Behind the rear brush roller of a floor robot, some dirt escapes along the floor. Design the lip that gathers it, so the air stream can carry it up into the bin.

Datum: the floor straight below the rear roller's axis, x rearward. The bristles have a 21 mm radius about an axis 21 mm up, and the rollers' cores span 147 mm, from 75 mm left to 71.5 mm right of the robot's middle. The bin's floor has a flat underside 7 mm up, whose front edge lies at x 28; the bin's face rises from there. Only in the middle, a tongue 28 to 33 mm wide carries the floor's latch and reaches ahead to x 25.6. A mop begins at x 41. The brush head floats, and its rear wall at x 24 can sink to 5.5 mm above the floor.

The lip drags over tiles, boards and short rugs for hours, dry or damp. 60,000 pieces a year.

The lip has to follow the floor closely, bend over rugs and lead dirt upward. Rubber does this, and one section suits the whole width, so I have it extruded and cut to 152 mm. Set in the middle, that covers both ends of the rollers.

A flat flange, 12.8 mm long and 1.5 mm thick, gives a wide bonding face under the bin's floor and ends just before the mop. Ahead of it the blade slopes down at 40 degrees. Its upper face starts at the bin floor's front edge, so the ramp leads straight into the bin's face. Only in the middle does the latch's tongue overhang the ramp, by 2.4 mm. The wedge under it is 2 mm high at its mouth and will hold some dirt, to be wiped out when the bin is emptied.

The blade thins from about 1.9 mm at the root to 1 mm at the tip, so the tip bends first. The tip hangs 0.1 mm above a hard floor, at x 21. It is about 8 mm clear of the bristles, and the ramp passes under the sunken head's wall.

The part in CadQuery (millimetres):

```python
"""Scraper lip. x runs rearward from a point 27 ahead of the rear roller's axis, y = 0 is the robot's middle, and z = 0 is the floor."""

import cadquery as cq

BIN_X = 55
TRAY_Z = 7

SCRAPER = ((67.8, TRAY_Z), (BIN_X, TRAY_Z), (47.6, 0.8), (48.3, 0.1), (BIN_X + 1.2, TRAY_Z - 1.5), (67.8, TRAY_Z - 1.5))
SCRAPER_L = 152

lip = cq.Workplane("XZ").polyline(SCRAPER).close().extrude(SCRAPER_L / 2, both=True)

result = lip
```
